The shaft you are to design takes power from a mitre gear into a strain wave reducer in a robot's wrist. z = 0 is the reducer's input face, with z rising toward the gear.

- Pilot bearing inside the reducer: 4 × 9 × 4, z −24.5 to −20.5. A 0.5 mm shim lies on it, and 0.05 play is wanted.
- Wave generator: bore 6, hub from z −11.5 to −4.5, 2 mm key. It is pushed on from the pilot end.
- Main bearing: 6 × 13 × 5, z 11 to 16, held against a lip on its gear side.
- Spacer and shim, then the gear: bore 6, z 20 to 31, 2 mm key under a set screw at z 23.5.

Torque reaches 0.5 N m at up to 6,000 rpm. The generator thrusts up to 100 N either way. It runs in grease. We need 900 a year.

Thrust in both directions decides the shape. Toward the gear, the generator pushes an 8 mm collar, which bears on the main bearing at z 11. The other way, it pushes a circlip in a 5.7 mm groove behind its hub, and the shaft's shoulder at z −19.95 passes the load through the shim to the pilot bearing.

The shaft is 53.5 long, turned from C45, with its bearing seats ground. Diameters fall toward the pilot end: 6.01 under the generator, a 5.5 neck, then 3.994 for the pilot bearing. The generator slides over the neck and is pressed only along its seat. The gear's end is 5.98, so the gear can be taken off to change shims.

Two keyways, 2 wide, 6 long and 1.2 deep, lie in one line for one milling set-up. At 0.5 N m a key carries 500 / 3 = 167 N on about 4 × 1.03 mm of its flank, or 40 MPa.

The model, in FreeCAD:

```python
"""J6 input shaft."""

import FreeCAD as App
import Part
from FreeCAD import Vector

TIGHT = 0.01
JOURNAL = 0.006
CHAMFER = 0.3
LEAD_IN_CONE = 0.8

CUP_LENGTH = 26
BORE = 6
PILOT_D, PILOT_WIDTH, PILOT_Z = 4, 4, -24.5
low, high = -11.5, -4.5  # hub
KEY_WIDTH, KEY_LENGTH, KEY_DEPTH = 2, 6, 1.2
CLIP_GROOVE, CLIP_WIDTH, CLIP_LAND = 5.7, 0.8, 1.2
J6_FACE = 63
J6_SEAT = J6_FACE - CUP_LENGTH
SHAFT_NECK = 5.5
PINION_BEARING, GEAR_SCREW, GEAR_END, SHIM, SHIMMED_PLAY = 11, 13.5, 8, 0.5, 0.05


def keyway(bore, middle):
    """A round-ended keyway, open towards +x."""
    level = bore / 2 - KEY_DEPTH
    r = KEY_WIDTH / 2
    bottom = middle - (KEY_LENGTH - KEY_WIDTH) / 2
    top = middle + (KEY_LENGTH - KEY_WIDTH) / 2
    a, b = Vector(level, r, bottom), Vector(level, r, top)
    c, d = Vector(level, -r, top), Vector(level, -r, bottom)
    outline = Part.Wire([
        Part.LineSegment(a, b).toShape(),
        Part.Arc(b, Vector(level, 0, top + r), c).toShape(),
        Part.LineSegment(c, d).toShape(),
        Part.Arc(d, Vector(level, 0, bottom - r), a).toShape(),
    ])
    return Part.Face(outline).extrude(Vector(KEY_DEPTH + 0.1, 0, 0))


# z = 0 is the reducer's input face. From below: the pilot journal, a gap short of its shoulder,
# the wave generator's seat, the shoulder, the pinion bearing's journal and the gear's seat.
journal = (PILOT_D - JOURNAL) / 2
neck = SHAFT_NECK / 2
seat = (BORE + TIGHT) / 2
groove = CLIP_GROOVE / 2
shoulder = 8 / 2
bearing = (6 + JOURNAL) / 2
gear = 5.98 / 2

journal_end = PILOT_Z + PILOT_WIDTH + SHIM + SHIMMED_PLAY
neck_end = low - CLIP_WIDTH - CLIP_LAND
bearing_end = PINION_BEARING + 5
end = J6_SEAT - GEAR_END

# (radius, z), each square outer corner chamfered
section = [
    (0, PILOT_Z),
    (journal - CHAMFER, PILOT_Z),
    (journal, PILOT_Z + CHAMFER),
    (journal, journal_end),
    (neck - CHAMFER, journal_end),
    (neck, journal_end + CHAMFER),
    (neck, neck_end - LEAD_IN_CONE),
    (seat, neck_end),
    (seat, low - CLIP_WIDTH),
    (groove, low - CLIP_WIDTH),
    (groove, low),
    (seat, low),
    (seat, high),
    (shoulder - CHAMFER, high),
    (shoulder, high + CHAMFER),
    (shoulder, PINION_BEARING - CHAMFER),
    (shoulder - CHAMFER, PINION_BEARING),
    (bearing, PINION_BEARING),
    (bearing, bearing_end),
    (gear, bearing_end + LEAD_IN_CONE),
    (gear, end - CHAMFER),
    (gear - CHAMFER, end),
    (0, end),
]
points = [Vector(r, 0, z) for r, z in section]
profile = Part.Face(Part.makePolygon(points + points[:1]))
piece = profile.revolve(Vector(0, 0, 0), Vector(0, 0, 1), 360)

piece = piece.cut(keyway(BORE, (low + high) / 2))
piece = piece.cut(keyway(BORE, J6_SEAT - GEAR_SCREW))

result = piece
Part.show(result)
```
